We need the floor for the sealed hulls of a small survey catamaran, 10 a year. Measure from the transom's outer face and the hull top.

- The two upright side plates stand 157.6 mm apart inside. Their lower edges run straight from 170 mm down at x = 1.5 to 100 mm down at x = 774.
- The transom closes the aft end at x = 1.5, a bulkhead the fore end at x = 774.
- Ahead of the bulkhead the bow continues with a flat 80 mm wide. The underside is 180 mm down all along.
- Two thruster bosses with 12 mm pilots sit on the centreline at x = 68 and 216. The thruster pushes with up to 41 N, 71 mm below the floor.

A winch line pulls the stern down, so buoyancy aft is welcome. Fresh water outside, electronics inside: it must be watertight and survive touching ground.

The sides fix where the floor's edges end, and the bow fixes its width there. What remains is how to get from one to the other. I fold one 1.2 mm sheet of 5052 into a flat floor and two sloping bilges. It welds well and needs no mould for ten hulls a year.

Each bilge keeps one slope all along, about 26° from upright, so it stays flat and needs a single straight bend of 2 mm inside radius. Because the sides reach deeper toward the stern, the floor then widens from 80 to 149 mm, which puts volume where the line pulls.

The bilges' upper edges are cut square. Against the upright sides they leave a vee that takes the weld.

The boss holes are 12.2 mm for the 12 mm pilots. The thruster's moment is 41 N × 71 mm = 2.9 N·m, or about 20 N at each boss over their 148 mm spacing.

The model, in build123d:

```python
"""Hull bottom. A floor that widens toward the transom, between tapering bilges; the edges stand square, which leaves a vee for the weld at each chine."""

from math import atan2, cos, degrees, radians, sin, tan
from build123d import *

HULL_WIDTH = 160
SIDE_DEPTH = 100
HULL_DEPTH, FLOOR_WIDTH = 180, 80  # the floor as it starts at the bow seam
STERN_CHINE = 170  # the chine falls toward the transom and the floor widens with it, for buoyancy under the line
SKIN, SIDE_SKIN, END_PLATE, BEND_R = 1.2, 1, 1.5, 2
BOW_SEAM = 775
STEM_X = 994
INNER_HALF, INNER_DEPTH, FLOOR_HALF = HULL_WIDTH / 2 - SKIN, HULL_DEPTH - SKIN, FLOOR_WIDTH / 2
CHINE_ANGLE = atan2(INNER_HALF - FLOOR_HALF, INNER_DEPTH - SIDE_DEPTH)
SHELL_END = BOW_SEAM - SIDE_SKIN
FLOOR_FLARE = atan2((STERN_CHINE - SIDE_DEPTH) * tan(CHINE_ANGLE), SHELL_END - END_PLATE)
BILGE_FOLD = atan2(1, tan(CHINE_ANGLE) * cos(FLOOR_FLARE))
BRACKET_X = 142
BRACKET_BOLT = 74
KEEL_HOLE = 12.2
CUT, ON_BED = Mode.SUBTRACT, (Align.CENTER, Align.CENTER, Align.MIN)


def polar(r, angle, about=(0, 0)):
    return about[0] + r * cos(radians(angle)), about[1] + r * sin(radians(angle))


def outline(corners):
    """A sketch through corners (x, y), or (x, y, radius) where one is rounded."""
    with BuildSketch() as sketch:
        with BuildLine():
            Polyline([c[:2] for c in corners], close=True)
        make_face()
        for x, y, radius in (c for c in corners if len(c) == 3):
            fillet(sketch.vertices().sort_by_distance((x, y, 0))[0], radius)
    return sketch.sketch


def pad(sketch, z0, z1, mode=Mode.ADD, on=Plane.XY):
    """Extrudes a sketch from z0 to z1 above a plane."""
    extrude(on.offset(z0) * sketch, amount=z1 - z0, dir=on.z_dir, mode=mode)


def block(length, width, z0, z1, at=(0, 0), corner=0, mode=Mode.ADD, on=Plane.XY):
    with BuildSketch() as sketch, Locations(at):
        RectangleRounded(length, width, corner) if corner else Rectangle(length, width)
    pad(sketch.sketch, z0, z1, mode, on)


def boss(d, z0, z1, at=((0, 0),), mode=Mode.ADD, on=Plane.XY):
    with Locations(*[on.location * Pos(x, y, min(z0, z1)) for x, y in at]):
        Cylinder(d / 2, abs(z1 - z0), align=ON_BED, mode=mode)


def hole(d, z0, z1, at=((0, 0),), on=Plane.XY):
    boss(d, z0, z1, at, CUT, on)


def chine_depth(x):
    return STERN_CHINE + (SIDE_DEPTH - STERN_CHINE) * (x - END_PLATE) / (SHELL_END - END_PLATE)


KEEL_BOSSES = [(BRACKET_X - BRACKET_BOLT, 0), (BRACKET_X + BRACKET_BOLT, 0)]
BILGE = Plane((SHELL_END, FLOOR_HALF, -INNER_DEPTH), x_dir=(sin(FLOOR_FLARE), cos(FLOOR_FLARE), 0), z_dir=(cos(FLOOR_FLARE), -sin(FLOOR_FLARE), 0))  # across the port bend
CHINE_ENDS = [Vector(x, INNER_HALF, -chine_depth(x)) for x in (END_PLATE, SHELL_END)]

fold, (aft, fore) = degrees(BILGE_FOLD), CHINE_ENDS
tip, outward = polar(SIDE_DEPTH, fold), BILGE.x_dir * sin(BILGE_FOLD) - BILGE.y_dir * cos(BILGE_FOLD)
section = [(-HULL_WIDTH, 0), (0, 0, BEND_R), tip, polar(SKIN, fold - 90, tip), (SKIN * tan(BILGE_FOLD / 2), -SKIN, BEND_R + SKIN), (-HULL_WIDTH, -SKIN)]
with BuildPart() as bottom:
    pad(outline(section), -STEM_X, SIDE_DEPTH, on=BILGE)
    block(SHELL_END - END_PLATE, HULL_WIDTH, -2 * HULL_DEPTH, 0, ((SHELL_END + END_PLATE) / 2, HULL_WIDTH / 2), mode=Mode.INTERSECT)
    split(bisect_by=Plane(aft, z_dir=(fore - aft).cross(outward)), keep=Keep.BOTTOM)
    mirror(about=Plane.XZ)
    hole(KEEL_HOLE, -HULL_DEPTH, -INNER_DEPTH, KEEL_BOSSES)

result = bottom.part
```
